Design the pinion that winds a spring-loaded leg and then lets it go, once per turn. A leaping robot has one at each end of a common shaft, so we need ten a year.

Datum: the gearbox's middle, along the shaft. The shaft's stub runs from 5.7 to 11.1 mm, 1.53 mm in diameter with a flat 0.615 mm from its axis. The leg's acetal crown gear has 26 teeth of module 0.5, 1.2 mm tall, whose roots lie 2.92 mm under the shaft's axis. They mesh between 7 and 8 mm out. The leg must be wound by 89 degrees, and it parks up to 2.5 degrees off its place.

The crown's last driven tooth has a shoulder 0.2 mm high, sloping 60 degrees from upright. Past it, the springs should push the shaft onward, so that both legs part at once even if worn unequally. The shaft is free to run 25 degrees ahead of the wheel that drives it. The tooth load is 7 N.

Winding 89 degrees takes 89 × 26 / 360 = 6.4 tooth pitches. An eight-tooth pinion with two teeth missing covers that and leaves a gap for the leg to fly back. Its first and last teeth stand five pitches apart; the other 1.4 come from the first taking hold before it points straight at the crown, and the last letting go after. I turn it from acetal bar and hob it, with the gap milled to a flat 1.25 mm from the axis.

The bore's flat faces the gap, which leaves 0.65 mm of wall there; a round bore would leave 0.5. The pinion is 5.2 mm long, for grip on the stub.

Two teeth are special. The first is cut down to 2.45 mm from the axis, so that it can enter when the crown is parked slightly off. The last is a cam with a 0.35 mm nose radius. It climbs the shoulder and tips past centre, so the springs, not a dragging tooth tip, finish the release. The nose bears harder than acetal's first yield by my estimate, so it will bed in, and its life must be tested.

The model, in build123d:

```python
"""Incomplete gear, with its first tooth on +x.

z = 0 is an end face. Both gears point the same way along the shaft, so that face is 5.7 mm from the gearbox's middle on one and 10.9 mm on the other.
"""

import math
from build123d import *

def toward(start, length, angle):
    """The point at a distance from start, at an angle from the first axis to the second."""
    return (start[0] + length * math.cos(math.radians(angle)), start[1] + length * math.sin(math.radians(angle)))


GLUE_GAP = 0.05
RUNNING = 0.05
LEAD_IN = 0.2
WORM_WHEEL = (0.3, 12, 0.3, 4.4)
FIRST_WHEEL, FIRST_PINION = (0.3, 27, -0.3, 8.5), (0.3, 10, 0.3, 3.8)
SECOND_WHEEL, SECOND_PINION = (0.3, 29, -0.3, 9.1), (0.3, 13, 0.3, 4.7)
THIRD_WHEEL = (0.3, 34, -0.3, 10.6)
LONG_PINION, LARGE_WHEEL = (0.5, 8, 0.3, 5.2), (0.5, 36, -0.3, 18.7)
SECTOR_PINION = (0.5, 8, 0.4, 5.25)
PRESSURE_ANGLE = 20
BACKLASH = 0.08  # all of it comes off the wheels and the incomplete gears
WORM_D = 3.4
WORM_L = 4.6
LIVE_TEETH, GAP_FLAT = 6, 1.25  # a flat takes two of the incomplete gear's eight teeth away
FIRST_FLAT = 2.45
CAM_AT, CAM_R, CAM_FLANK, CAM_HALF = 2.12, 0.35, 35, 0.4  # the nose's centre and radius; its flanks' angle, and how far they reach to each side


def root_d(gear):
    return gear[0] * (gear[1] - 2.5 + 2 * gear[2])


PIVOT_TOP_D = 2
COLLAR_D, COLLAR_T, END_FLOAT = 5.6, 1.5, 0.1
INSIDE = 7
STACK = INSIDE - 2 * END_FLOAT  # the length of each gear stack that fills the box from wall to wall
THIN_SHAFT = 1
THICK_SHAFT = 2
WORM_WHEEL_FACE, WORM_WHEEL_HUB = 4.4, 2.4
FINE_FACE, COARSE_FACE, OUTPUT_FACE = 1.1, 1.2, 1.5
FIRST_SEAT, SECOND_SEAT, LONG_SEAT = (3, 2.8), (3.8, 1.2), (3.6, 2.7)  # (the wheel's bore, length); turned-down teeth bite like a knurl
SEAT_BITE = 0.07
PINION_PLAY = 0.1  # its wheel's grip closes a pinion's bore by 0.04
SECOND_PINION_L = 3.4
FIRST_COLLAR_D = 4.8
OUTPUT_HUB_D, OUTPUT_HUB_L = 4.6, 3.2
BARREL_FLAT = 1.05
STUB_D = 1.5
STUB_FLAT = 0.6
SECTOR_L = 5.2
MOTOR_SHAFT = 0.8


def corners(sketch, points):
    return [v for v in sketch.vertices() if any(math.dist((v.X, v.Y), p) < 0.001 for p in points)]


def section(points):
    with BuildSketch(Plane.XZ) as half:
        Polygon(*points, align=None)
    return half.sketch


def bore_points(d, length):
    """A through bore from the top down, with a lead-in at the top."""
    return [(d / 2 + LEAD_IN, length), (d / 2, length - LEAD_IN), (d / 2, 0)]


def ring_points(d, bore, length):
    return [(d / 2, 0), (d / 2, length), *bore_points(bore, length)]


def pinion_points(gear, seat, bore, length):
    seat_r, shoulder = (seat[0] + SEAT_BITE) / 2, length - seat[1]
    return [(gear[3] / 2, 0), (gear[3] / 2, shoulder), (seat_r, shoulder), (seat_r, length - LEAD_IN), (seat_r - LEAD_IN / 2, length), *bore_points(bore, length)]


def tooth_spaces(gear, backlash=0.0):
    """All the involute spaces of a spur gear that has a tooth on +x."""
    module, teeth, shift, tip = gear
    angle = math.radians(PRESSURE_ANGLE)
    base, root, top = module * teeth / 2 * math.cos(angle), root_d(gear) / 2, tip / 2 + 0.05

    def flank(r, side):
        roll = math.acos(min(base / r, 1))
        half_tooth = (math.pi / 2 + 2 * shift * math.tan(angle) - backlash / module) / teeth + math.tan(angle) - angle - math.tan(roll) + roll
        return toward((0, 0), r, side * math.degrees(math.pi / teeth - half_tooth))

    start = max(base, root)
    radii = [start + (top - start) * (k / 5) ** 1.5 for k in range(6)]
    with BuildSketch() as space:
        with BuildLine():
            for side in (1, -1):
                Spline(*(flank(r, side) for r in radii))
                if root < base:
                    Line(flank(root, side), flank(base, side))
            ThreePointArc(flank(root, 1), (root, 0), flank(root, -1))
            Polyline(flank(top, 1), (top + module, 0), flank(top, -1))
        make_face()
    with BuildSketch() as spaces:
        with PolarLocations(0, teeth, start_angle=180 / teeth):
            add(space.sketch)
    return spaces.sketch


def spur_gear(gear, points, backlash=0.0):
    with BuildPart() as spur:
        revolve(section(points), Axis.Z)
        extrude(tooth_spaces(gear, backlash), amount=max(z for _, z in points), dir=(0, 0, 1), mode=Mode.SUBTRACT)
    return spur.part


def d_hole(d, flat, way=0):
    with BuildSketch() as hole:
        Circle(d / 2)
        with Locations(Rot(0, 0, way) * Pos(flat + d / 2, 0)):
            Rectangle(d, d, mode=Mode.SUBTRACT)
    return hole.sketch


WORM_WHEEL_HUB_L = (STACK - WORM_WHEEL_FACE) / 2
BLANKS = {
    "worm wheel": [(WORM_WHEEL_HUB / 2, 0), (WORM_WHEEL_HUB / 2, WORM_WHEEL_HUB_L), (WORM_WHEEL[3] / 2, WORM_WHEEL_HUB_L), (WORM_WHEEL[3] / 2, STACK - WORM_WHEEL_HUB_L),
                   (WORM_WHEEL_HUB / 2, STACK - WORM_WHEEL_HUB_L), (WORM_WHEEL_HUB / 2, STACK), *bore_points(THIN_SHAFT + RUNNING, STACK)],
    "first pinion": pinion_points(FIRST_PINION, FIRST_SEAT, THIN_SHAFT + PINION_PLAY, STACK),
    "second pinion": pinion_points(SECOND_PINION, SECOND_SEAT, THICK_SHAFT + PINION_PLAY, SECOND_PINION_L),
    "long pinion": pinion_points(LONG_PINION, LONG_SEAT, THICK_SHAFT + PINION_PLAY, STACK),
    "first wheel": ring_points(FIRST_WHEEL[3], FIRST_SEAT[0], FINE_FACE),
    "second wheel": ring_points(SECOND_WHEEL[3], SECOND_SEAT[0], FINE_FACE),
    "third wheel": ring_points(THIRD_WHEEL[3], LONG_SEAT[0], FINE_FACE),
    "fourth wheel": ring_points(LARGE_WHEEL[3], LONG_SEAT[0], COARSE_FACE),
    "output wheel": [(LARGE_WHEEL[3] / 2, 0), (LARGE_WHEEL[3] / 2, OUTPUT_FACE), (OUTPUT_HUB_D / 2, OUTPUT_FACE), (OUTPUT_HUB_D / 2, OUTPUT_HUB_L), (BARREL_FLAT, OUTPUT_HUB_L), (BARREL_FLAT, 0)],
    "incomplete gear": [(SECTOR_PINION[3] / 2, 0), (SECTOR_PINION[3] / 2, SECTOR_L), (STUB_FLAT, SECTOR_L), (STUB_FLAT, 0)],
    "first collar": ring_points(FIRST_COLLAR_D, FIRST_SEAT[0], FIRST_SEAT[1] - FINE_FACE),
    "fourth collar": ring_points(COLLAR_D, LONG_SEAT[0], LONG_SEAT[1] - COARSE_FACE),
    "pivot collar": ring_points(COLLAR_D, PIVOT_TOP_D, COLLAR_T),
    "worm": ring_points(WORM_D, MOTOR_SHAFT + GLUE_GAP, WORM_L),
}
TOOTH_STEP = 360 / SECTOR_PINION[1]
GAP_WAY = (LIVE_TEETH + SECTOR_PINION[1] - 1) / 2 * TOOTH_STEP  # the middle of the gap, from the first tooth
CAM_WAY = (LIVE_TEETH - 1) * TOOTH_STEP
CAM_APEX = CAM_AT + CAM_R / math.sin(math.radians(CAM_FLANK))
CAM_HEEL = CAM_APEX - CAM_HALF / math.tan(math.radians(CAM_FLANK))

with BuildSketch() as off_cam:
    Polygon((CAM_APEX, 0), (CAM_HEEL, -CAM_HALF), (SECTOR_PINION[3], -CAM_HALF), (SECTOR_PINION[3], CAM_HALF), (CAM_HEEL, CAM_HALF), align=None)
    fillet(corners(off_cam, [(CAM_APEX, 0)]), CAM_R)
with BuildPart() as gear:
    add(spur_gear(SECTOR_PINION, BLANKS["incomplete gear"], BACKLASH))
    with BuildSketch():  # the gap that lets the leg go, the top of the first tooth, and the cam
        with Locations(Rot(0, 0, GAP_WAY) * Pos(GAP_FLAT, 0), (FIRST_FLAT, 0)):
            Rectangle(SECTOR_PINION[3], SECTOR_PINION[3], align=(Align.MIN, Align.CENTER))
        add(off_cam.sketch, rotation=CAM_WAY)
    extrude(amount=SECTOR_L, mode=Mode.SUBTRACT)
    extrude(d_hole(STUB_D, STUB_FLAT, GAP_WAY), amount=SECTOR_L, mode=Mode.SUBTRACT)

result = gear.part
```
